- Fills the gap between a cover's folded rear flange and the frame post behind it, so that the panel screws do not bend the flange.
- The gap, measured to the insert heads named below, is nominally 2 mm; welded parts make it 1 to 3 mm.
- Four M4 screws pass through, at 0, 240, 480 and 720 mm up from the lowest.
- On the post's side it meets the heads of threaded inserts, 6.9 mm across and standing 0.5 mm proud.
- The screw line is 10 mm from the flange's free edge. The flange runs on 35 mm above the top screw.
- It must stay in place when the panel is off.
- Dry, indoors; 240 a year.

Four loose washers would drop into the cabinet each time the panel came off. One strip that takes all four screws can be bonded to the flange and stays there.

It is laser-cut from 2 mm 5052 sheet, which does not rust against painted steel. Other thicknesses from 1 to 3 mm can be cut to the same outline when a cover needs them. The strip is 16 mm wide, so it stops 2 mm short of the flange's edge, and 736 mm long with round ends.

The holes are 5 mm. That passes an M4 screw with some play, yet is smaller than the 6.9 mm insert heads, so the strip bears on the heads and clamps solidly.

The part in build123d (millimetres):

```python
"""Hood shim. Y runs up from the floor, so the lowest screw, the brief's 0, is at 180."""

from build123d import *

REAR_SCREW_Z = (180, 420, 660, 900)
SHIM_T, SHIM_W = 2, 16  # the hood goes over the frame with this much play, behind and above; shims of 1 to 3 take it up
DOWN = (Align.CENTER, Align.CENTER, Align.MAX)


def on_top(z, points):
    return [Pos(x, y, z) for x, y in points]


def drill(places, d, depth):
    with Locations(*places):
        Cylinder(d / 2, depth, align=DOWN, mode=Mode.SUBTRACT)


PANEL_HOLE = 5

with BuildPart() as shim:
    with BuildSketch():
        SlotCenterPoint((0, (REAR_SCREW_Z[0] + REAR_SCREW_Z[-1]) / 2), (0, REAR_SCREW_Z[-1]), SHIM_W)
    extrude(amount=SHIM_T)
    drill(on_top(SHIM_T, [(0, z) for z in REAR_SCREW_Z]), PANEL_HOLE, SHIM_T)

result = shim.part
```
